An AC magnet's pull drops to zero 120 times a second at 60 Hz, and the armature would chatter. Each outer leg of the E-shaped magnet needs a conductor round part of its pole, so that the flux there lags.

- The leg is 9 mm wide and the stack 14 thick. A slot across the pole face, 1.5 wide and 2 deep, lies 5.0 to 6.5 mm from the leg's outer face.
- The armature strikes the pole face at every closing and must not touch this part.
- It must stay put under that hammering; the slot's lips can be staked.
- The magnet is lowered through an opening 18 mm wide, which leaves 1.8 mm beyond the leg's outer face.
- Two legs per magnet: 6,000 a year.

What counts is a closed turn of low resistance, so the ring is blanked whole from 1.5 mm copper strip. There is no joint to heat up or crack.

It encloses the outer 5 mm of the pole and leaves 2.5 mm unshaded on the other side of the slot. The opening is 4.91 mm across, so it presses onto the 5.0 mm of steel with 0.09 mm of interference. Lengthwise it is 14.3 mm, which leaves 0.15 at each side of the stack.

All four sides are about 1.5 mm wide, giving a section of some 2.25 mm². At 17.3 mm overall the ring passes the 18 mm opening, and it stands about 1.5 mm beyond the leg, within the 1.8 available.

Being 1.5 thick in a slot 2 deep, it lies 0.5 mm below the pole face, out of the armature's reach.

CAD program (CadQuery, mm):

```python
"""Shading ring. The origin is on the magnet's middle line: the leg's outer face is at Y = 26.5, and the pole face at Z = -0.5."""

import cadquery as cq

STAMPED_PRESS = 0.09
STACK = 14
STACK_PLAY = 0.15
CORE_Y = 26.5
RING_Y, RING_W, RING_T = 20, 1.5, 1.5

window_x = STACK + 2 * STACK_PLAY
window_y = CORE_Y - RING_Y - RING_W - STAMPED_PRESS
plan = cq.Workplane("XY", origin=(0, (RING_Y + CORE_Y + RING_W) / 2, 0))

window = plan.rect(window_x, window_y).extrude(RING_T)

result = (
    plan.rect(window_x + 2 * RING_W, CORE_Y + RING_W - RING_Y)
    .extrude(RING_T)
    .edges("|Z")
    .fillet(1)
    .cut(window)
)
```
